This is the base of an operator's cab on a drilling rig, 40 a year, and the cab is built up on it and then bolted down from below. Taking the middle of its front edge as datum, the cab's side walls stand on the long edges of a rectangle 1725 mm long and 930 mm wide, and its front and back walls rise just outside the short ones; M12 bolts come up through a 12 mm deck at 360 and 1560 mm back, 235 mm either side, and the seat is held from above by M12 bolts at 860 and 1260 mm back, 150 mm either side. Seat and operator weigh 1.7 kN on a base 360 mm wide, and below them the deck is cut away from 459 to 1310 mm back, so the floor has to bridge that gap.

The floor is one flat S355 plate, 1725 x 930 x 12 mm, laser-cut, drilled and tapped. The side walls are welded to its top, flush with its long edges, and the front and back walls along its ends, so the plate also serves as the jig for the cab.

Thickness comes from two needs. First, all eight M12 threads are cut straight into the plate. Twelve millimetres gives one diameter of thread, and nobody has to hold a nut inside a finished cab. Second, it bridges the gap in the deck. Taking only a strip as wide as the seat's base, simply supported over 851 mm, the moment is 1.7 x 0.851 / 4 = 0.36 kN m and the stress 42 MPa.

No stiffeners are needed underneath, so the plate lies flat on the deck.

The model, in FreeCAD:

```python
"""Cab floor. x runs to the back, and the middle of the front edge is at x = -1510, y = 0; the underside is at z = 0."""

import FreeCAD as App
import Part
from FreeCAD import Vector

SKIN = 12
CAB_FRONT, CAB_BACK = -1510, 215
DECK_IN, DECK_OUT, FOOT_Y = 570, 1500, 235
DECK_W = DECK_OUT - DECK_IN
CAB_FEET = (-1150, 50)
SEAT_X, SEAT_BOLTS = -450, [(x, y) for x in (-200, 200) for y in (-150, 150)]


def feet(xs, y=0): return [(x, y + s * FOOT_Y) for x in xs for s in (-1, 1)]


t = SKIN
holes = {12: feet(CAB_FEET) + [(SEAT_X + x, y) for x, y in SEAT_BOLTS]}

result = Part.makeBox(CAB_BACK - CAB_FRONT, DECK_W, t, Vector(CAB_FRONT, -DECK_W / 2, 0))
for d, centres in holes.items():
    result = result.cut([Part.makeCylinder(d / 2, t, Vector(x, y, 0)) for x, y in centres])

Part.show(result)
```
